A 0.55 kg battery unit lies in its tray with chips hanging under its board. Carry the board's weight past them and hold an insulating film below. Use x from the board's front edge and y from its centre line, in mm.

- Chips and solder pins hang up to 1.85 deep. They lie within x = 7.2 to 34 (y to ±27.8), 9.7 to 32.3 (±37.3), 39.4 to 87.3, 92.7 to 130.3 and 135.7 to 174.3 (these three ±28.3).
- Four soldered spigots don't hang below the board: two posts, 3.5 across, at x = 4.5 (y = -23.5 and 34.5), and two terminals, 4.2 across, at x = 39.7 (y = -18.6) and x = 40.2 (y = 18.6).
- The board is 82 wide at its front edge, 79 from x = 4 to 6.5, 85 from there to x = 36.5, then 73 wide to x = 179, where three tabs stand out 2.5 from each long edge. Behind x = 43 leave 3 free along its long edges, for a sleeve that draws in under them.
- A lifting film pulls up on the front end with 30 N.

The die cutter needs webs of 3. Yearly need: 40,000.

Hard pressboard is stiff, insulates, and can be cut with a steel-rule die, adhesive and all. At 2.5 mm thick it keeps the film 0.65 mm below the deepest chip.

The outline follows the board but is set in: 78 mm wide at the front bar, 84 mm from there to x = 36 mm and 66 mm behind, which leaves 3.5 mm of each long edge free for the sleeve. The windows clear the chip areas by 0.7 mm. What remains is a rim and cross bars. The bars at x = 34.7 to 38.7, 88 to 92 and 131 to 135 mm are 4 mm wide and, with the rim, hold the board up along its length. The front bar is 3.5 mm wide and takes the lift from the film. It lies over the posts' spigots, and the bar at x = 34.7 mm laps up to 1.1 mm over those of the terminals, so the solder there must be level with the board's underside. The narrowest web is 3 mm, at the rear of the wide part. Corners have a 0.8 mm radius.

The part in CadQuery (millimetres):

```python
"""Spacer frame. Hard bars carry the board, and keep the insulator 0.65 clear of the tallest part in their windows."""

import cadquery as cq

SPACER_T = 2.5
BOARD_L = 179
NOTCH_Y = 39.5
HEAD_Y = 42.5
NOTCH_X, HEAD_X = (4, 6.5), 36.5
INSULATOR_X = 3
INSULATOR_Y = 33
INSULATOR_SETBACK = 0.5
WINDOWS = [(6.5, 34.7, 28.5), (9, 33, 38), (38.7, 88, 29), (92, 131, 29), (135, 175, 29)]  # from, to, half width


def mirrored(half):
    return [*half, *((x, -y) for x, y in reversed(half))]


def insulator_outline():
    edge, front, rear = HEAD_Y - INSULATOR_SETBACK, NOTCH_X[1], HEAD_X - INSULATOR_SETBACK
    half = [(INSULATOR_X, NOTCH_Y - INSULATOR_SETBACK), (front, NOTCH_Y - INSULATOR_SETBACK), (front, edge), (rear, edge), (rear, INSULATOR_Y), (BOARD_L, INSULATOR_Y)]
    return mirrored(half)


frame = cq.Workplane("XY").polyline(insulator_outline()).close().extrude(SPACER_T)
for start, end, half in WINDOWS:
    window = cq.Workplane("XY").center((start + end) / 2, 0).rect(end - start, 2 * half).extrude(SPACER_T)
    frame = frame.cut(window)
frame = frame.edges("|Z").fillet(0.8)

result = frame
```
